- Carries a robot arm above its floor plate.
- Datum: the column's axis and lower end face.
- Below: a steel plate with four 11 mm holes at x = ±20, y = ±20 mm. Its M10 screws reach 21 mm past the face.
- Above: an aluminium adapter at 593 mm, with the same four holes. Its M10 screws reach 17 mm down.
- Loads: 300 N m of bending in any direction, and 172 N m of twist.
- Shops hang cables, sensors and trays on it at any height and on any side, with standard nuts for 8 mm slots.
- Coolant mist.
- Yearly need: 4,000.

A constant section with slots along its whole length calls for an extrusion: 6063-T6, sawn to 593 mm and anodised. It is 80 mm square with 4 mm corner radii.

Each side has two 8 mm T-slots, 20 mm either side of the middle, so accessories can be fixed at any height. Four 8.5 mm holes run through the section at ±20 mm. Tapped M10 for 24 mm at both ends, they take the screws directly and no end plates are needed.

Five hollow chambers save metal. The section modulus is roughly 46,000 mm³, so 300 N m gives about 7 MPa, or 9 MPa when it bends toward a corner. The most loaded end screws see 300,000 × 60 / (2 × (60² + 20²)) = 2.3 kN each.

CAD program (CadQuery, mm):

```python
"""Column."""

import cadquery as cq

COLUMN, COLUMN_LENGTH, COLUMN_CORNER, COLUMN_GRID, COLUMN_THREAD = 80, 593, 4, 40, 24
T_SLOT = [(41, 5), (39, 4), (35.5, 4), (35.5, 10), (33, 10), (27.7, 4.5)]  # half an 8 mm slot: from the middle, across
CORE = {2: 1.6, 2.5: 2.05, 3: 2.5, 4: 3.3, 6: 5, 8: 6.8, 10: 8.5}

COLUMN_HOLES = [(x * COLUMN_GRID / 2, y * COLUMN_GRID / 2) for x, y in ((1, 1), (-1, 1), (-1, -1), (1, -1))]


def rounded_bar(width, height, radius, x=0):
    return (
        cq.Workplane("XY")
        .center(x, 0)
        .rect(width, height)
        .extrude(COLUMN_LENGTH)
        .edges("|Z")
        .fillet(radius)
    )


def drill(d, depth, z=0):
    return cq.Workplane("XY", origin=(0, 0, z)).pushPoints(COLUMN_HOLES).circle(d / 2).extrude(depth)


slot = (
    cq.Workplane("XY")
    .polyline(T_SLOT + [(x, -y) for x, y in reversed(T_SLOT)])
    .close()
    .extrude(COLUMN_LENGTH)
)
side = (
    rounded_bar(17, 14, 2, x=28)  # side chambers
    .union(slot.translate((0, COLUMN_GRID / 2, 0)))
    .union(slot.translate((0, -COLUMN_GRID / 2, 0)))
)

column = rounded_bar(COLUMN, COLUMN, COLUMN_CORNER)
for angle in (0, 90, 180, 270):
    column = column.cut(side.rotate((0, 0, 0), (0, 0, 1), angle))

result = (
    column.cut(rounded_bar(30, 30, 6))  # middle chamber
    .cut(drill(CORE[10], COLUMN_LENGTH))
    .cut(drill(10, COLUMN_THREAD))
    .cut(drill(10, COLUMN_THREAD, z=COLUMN_LENGTH - COLUMN_THREAD))
)
```
